Wet air and splashes can climb past a mower's caster bearings, and this part shuts them off from the electronics while it carries the sensor that notices a lifted wheel. From the top face of the bearing tower, 28 mm across with a 22 mm bore, a magnet on the stem reaches 14 mm up and its screw head 16.2 mm, within a radius of 6; the sensor board, 24.5 × 14 × 1.6 mm, must lie within 6 mm of the magnet with its sensor on the axis and its one 2.9 mm screw 16 mm to the side. Two bosses for 2.9 mm screws stand level with the tower's top at radius 17.5, 85° to each side of the board's screw, and 120,000 are needed a year.

What is wanted is a small watertight dome that is also a bracket, and the magnet has to be read through it. PC-ABS doesn't disturb the field and holds its size, and injection moulding forms seal groove, ears and post in one shot.

- The dome's roof is 2 mm thick, with its underside 17.5 mm up, 1.3 mm over the screw head. The board lies on top at 19.5 mm, 5.5 mm from the magnet.
- A groove 1.15 mm deep in the flange squeezes a 1.5 mm O-ring by 23% on the tower's rim.
- Two ears, 3 mm thick, take the screws.
- A post beside the dome takes the board's single screw. Two low ribs stand 0.2 mm off the board's edges and keep it from turning.
- The post is cored from below as well, so that it doesn't sink. The post ends 1.2 mm above the flange's underside, and its core reaches 0.2 mm in over the flange's edge: if the core ended there too, that edge would trap its pin. So the core runs on down to the flange's underside; that nicks the edge by 0.2 mm and stays 1.4 mm clear of the groove.

The part in FreeCAD (millimetres):

```python
"""Caster cap. Shuts a caster's bearings off from the electronics, and carries the lift sensor. z runs up from the lawn; the tower's top face lies at z = 150."""

import math
import FreeCAD as App
import Part
from FreeCAD import Vector


def tan(degrees):
    return math.tan(math.radians(degrees))


def polar(r, degrees, x=0, y=0):
    return x + r * math.cos(math.radians(degrees)), y + r * math.sin(math.radians(degrees))


SIDES = (1, -1)
SMALL_BOSS, SMALL_PILOT, SMALL_CLEAR = 6, 2.3, 3.2  # for 2.9 mm screws
BOARD_T = 1.6
TOWER_TOP = 150
CASTER_CAP_TOP = 169.5
CAP_EARS = [polar(17.5, 185), polar(17.5, 355)]
HALL_BOARD = (7.75, 0, 24.5, 14)
HALL_REACH = 16


def pegs(places, wide, narrow, d, draft=0.6):
    """Bosses or holes, d across at the height narrow, and wider by their draft toward the height wide."""
    length, up = abs(narrow - wide), Vector(0, 0, math.copysign(1, narrow - wide))
    points = [Vector(x, y, wide) for x, y in places]
    return [Part.makeCone(d / 2 + length * tan(draft), d / 2, length, p, up) if draft else Part.makeCylinder(d / 2, length, p, up) for p in points]


def bores(places, start, end, d):
    return pegs(places, start, end, d, 0)


def pilots(places, mouth, end, d):
    """Cored holes for thread-forming screws, d across at the mouth."""
    return pegs(places, mouth, end, d - 2 * abs(end - mouth) * tan(0.55), 0.55)


def rib(a, b, root, tip, thickness=1.6):
    """A drafted rib from a to b, of that thickness at its tip."""
    length, angle = math.dist(a, b), math.degrees(math.atan2(b[1] - a[1], b[0] - a[0]))
    wires = []
    for z, grow in ((root, abs(tip - root) * tan(0.6)), (tip, 0)):
        x1, x2, y = -grow, length + grow, thickness / 2 + grow
        wires.append(Part.makePolygon([Vector(x1, -y, z), Vector(x2, -y, z), Vector(x2, y, z), Vector(x1, y, z), Vector(x1, -y, z)]))
    bar = Part.makeLoft(wires, True, True)
    bar.Placement = App.Placement(Vector(a[0], a[1], 0), App.Rotation(Vector(0, 0, 1), angle))
    return bar


def hall_cheeks(screw, sensor, root, tip):
    """Two ribs beside a Hall board's far end, which keep it from turning about its screw."""
    way = Vector(sensor[0] - screw[0], sensor[1] - screw[1], 0).normalize()
    beside = [Vector(sensor[0], sensor[1], 0) + Vector(way.y, -way.x, 0) * (side * (HALL_BOARD[3] / 2 + 1)) for side in SIDES]
    return [rib(tuple(p - way * 2)[:2], tuple(p + way * 3)[:2], root, tip) for p in beside]


ears, post = CAP_EARS, [(0, -HALL_REACH)]

section = [(9.2, TOWER_TOP), (11.2, TOWER_TOP), (11.25, TOWER_TOP + 1.15), (13.3, TOWER_TOP + 1.15), (13.35, TOWER_TOP), (15, TOWER_TOP), (14.95, TOWER_TOP + 3), (11.2, TOWER_TOP + 3),
           (10.9, CASTER_CAP_TOP), (0, CASTER_CAP_TOP), (0, CASTER_CAP_TOP - 2), (8.9, CASTER_CAP_TOP - 2)]
profile = Part.Face(Part.makePolygon([Vector(x, 0, z) for x, z in section + section[:1]]))
cap = profile.revolve(Vector(0, 0, 0), Vector(0, 0, 1), 360)
rim = [e for e in cap.Edges if isinstance(e.Curve, Part.Circle) and abs(e.Curve.Radius - 10.9) < 1e-4 and abs(e.Curve.Center.z - CASTER_CAP_TOP) < 1e-4]
cap = cap.makeFillet(1, rim)

cap = cap.multiFuse(
    hall_cheeks(post[0], (0, 0), CASTER_CAP_TOP - 1, CASTER_CAP_TOP + BOARD_T)
    + pegs(ears, TOWER_TOP, TOWER_TOP + 3, 8)
    + pegs(post, TOWER_TOP + 1.2, CASTER_CAP_TOP, SMALL_BOSS)
    + [rib((0, -10), (0, -14), TOWER_TOP + 2, CASTER_CAP_TOP - 1)]
).removeSplitter()

holes = (
    bores(ears, TOWER_TOP - 1, TOWER_TOP + 4, SMALL_CLEAR)
    + pilots(post, CASTER_CAP_TOP, CASTER_CAP_TOP - 9, SMALL_PILOT)
    + pilots(post, TOWER_TOP, CASTER_CAP_TOP - 11, 2.4)  # the post's lower core nicks the flange's edge, so that its pin draws out straight
)
for hole in holes:
    cap = cap.cut(hole)

result = cap.removeSplitter()
Part.show(result)
```
